Design the lower of two beams that carry a foam cutter's travelling mast. Datum: middle of its front face, u to the right, v up.

- Ends: 3 mm steel side plates, 1388 mm apart outside, notched to suit.
- Rail on the front: 1300 mm long, 22 M4 screws at 60 mm pitch on v 0, reaching 6.3 mm behind the face into a tapped steel strip, 12 x 4, that must be held inside.
- Motor plate: M5 at u -680, v ±15.
- Idler plate: M4 at (684, ±15) and (662, 0).
- Bumpers: M4 at (±644.7, 15).
- Microswitch: two M2, 9.5 apart, about (-631.7, -25.6), tilted 3°.
- Cable clips on the rear face: M4 at u -540, -320 and -100, v -8.

With the mast at mid-span the beam takes 35 N down and 50 N backward. Bending backward must stay under 0.5 mm. We build 100 a year.

A 60 x 30 x 2 mm steel tube, 1400 mm long, stands with its 60 mm side to the front. That gives the rail a flat seat and room for the fixings beside it. Under 50 N backward, FL³/48EI with I = 51,000 mm⁴ gives 0.26 mm with free ends. The welded ends reduce that.

The tube is sawn and drilled in a jig. The rail's screws pass through 4.5 mm holes into the strip. Three 6 mm holes at u 0 and ±600 let the strip be plug welded from outside; the rail then covers them.

A 2 mm wall holds fewer than three turns of an M4 or M5 thread, so those screws get rivet nuts. Their holes are countersunk, so the nuts lie flush and the plates sit flat. M2 has a 0.4 mm pitch and gets five turns, so the switch's holes are tapped straight into the wall.

The beam is coated after welding, with rail seat and threads masked.

CAD program (CadQuery, mm):

```python
"""Lower beam."""

import cadquery as cq

CLEAR = {3: 3.4, 4: 4.5, 5: 5.5, 6: 6.6}
TUBE_W, TUBE_D, TUBE_R = 60, 30, 4
TUBE_WALL = 2
BEAM_L = 1400
RAIL_PITCH = 60
X_RAIL_L = 1300
PLUG_WELD_D = 6
BLOCK_L = 61.4
X_TRAVEL = 1214
X_HOME = -607
X_MOTOR_U = -742
X_IDLER_U = 704
PLATE_SCREW_V = 15
X_SCREW_U = 62
IDLER_SCREWS = [(-20, -PLATE_SCREW_V), (-20, PLATE_SCREW_V), (-42, 0)]
BUMPER_D = 14
BUMPER_V = 15
BUMPER_OFF = (BLOCK_L + BUMPER_D) / 2
X_BUMPERS = [(X_HOME - BUMPER_OFF, BUMPER_V), (X_HOME + X_TRAVEL + BUMPER_OFF, BUMPER_V)]
SWITCH_OFF, SWITCH_V, SWITCH_TILT, SWITCH_LIFT = BLOCK_L / 2 - 6, -25.6, 3, 3
CLIP_X, CLIP_V = (-540, -320, -100), -8  # clips of the mast's cable, behind the lower beam
FLUSH_NUTS = {4: (6, 9, 11, 5), 5: (7, 10, 12, 6)}  # countersunk rivet nuts by thread: hole, head, length as set, thread's length
SUB_MICROSWITCH_T = 6.4  # case thickness
SUB_MICROSWITCH_PITCH = 9.5  # between the mounting holes


def rail_holes(length):
    count = length // RAIL_PITCH + 1
    return [((k - (count - 1) / 2) * RAIL_PITCH, 0) for k in range(count)]


def plug_welds(length):
    """Under the rail, midway between its screws: at both ends and in the middle."""
    return [(s * (rail_holes(length)[-1][0] - RAIL_PITCH / 2), 0) for s in (-1, 0, 1)]


def switch_place(home):
    """Its hinge points at the coming block."""
    return (
        cq.Location((home - SWITCH_OFF, SWITCH_V, SWITCH_LIFT + SUB_MICROSWITCH_T))
        * cq.Location((0, 0, 0), (0, 1, 0), 180)
        * cq.Location((0, 0, 0), (0, 0, 1), SWITCH_TILT)
    )


def switch_holes(home):
    return [
        (switch_place(home) * cq.Location((s * SUB_MICROSWITCH_PITCH / 2, 0, 0))).toTuple()[0][:2]
        for s in (-1, 1)
    ]


def drive_nuts(screw_u, idler_u, bumpers):
    """Flush rivet nuts in the front face of a tube that carries a drive, by thread."""
    return {4: bumpers + [(idler_u + u, v) for u, v in IDLER_SCREWS], 5: [(screw_u, s * PLATE_SCREW_V) for s in (-1, 1)]}


X_NUTS = drive_nuts(X_MOTOR_U + X_SCREW_U, X_IDLER_U, X_BUMPERS)
CLIP_HOLES = [(x, CLIP_V) for x in CLIP_X]


def tube(start, end, holes):
    """60 x 30 tube along x, its front face on z = 0; holes in that face by diameter."""
    section = cq.Workplane("YZ", origin=(start, 0, -TUBE_D / 2))
    bore = (
        section.rect(TUBE_W - 2 * TUBE_WALL, TUBE_D - 2 * TUBE_WALL)
        .extrude(end - start, combine=False)
        .edges("|X")
        .fillet(TUBE_R - TUBE_WALL)
    )
    bar = (
        cq.Workplane("YZ", origin=(start, 0, -TUBE_D / 2))
        .rect(TUBE_W, TUBE_D)
        .extrude(end - start)
        .edges("|X")
        .fillet(TUBE_R)
        .cut(bore)
    )
    for d, places in holes.items():
        bar = bar.copyWorkplane(cq.Workplane("XY")).pushPoints(places).hole(d, 2 * TUBE_WALL)
    return bar


def drive_tube(start, end, rail, nuts, home):
    """With the holes of a rail, a drive and a home switch."""
    bar = tube(start, end, {CLEAR[4]: rail_holes(rail), PLUG_WELD_D: plug_welds(rail), 2: switch_holes(home)})
    for thread, (hole, head, *_) in FLUSH_NUTS.items():
        bar = (
            bar.copyWorkplane(cq.Workplane("XY"))
            .pushPoints(nuts[thread])
            .cskHole(hole, head, 90, 2 * TUBE_WALL)
        )
    return bar


hole, head, *_ = FLUSH_NUTS[4]
back = cq.Plane(origin=(0, 0, -TUBE_D), xDir=(1, 0, 0), normal=(0, 0, -1))  # its y runs along -y
beam = (
    drive_tube(-BEAM_L / 2, BEAM_L / 2, X_RAIL_L, X_NUTS, X_HOME)
    .copyWorkplane(cq.Workplane(back))
    .pushPoints([(x, -v) for x, v in CLIP_HOLES])
    .cskHole(hole, head, 90, 2 * TUBE_WALL)
)

result = beam
```
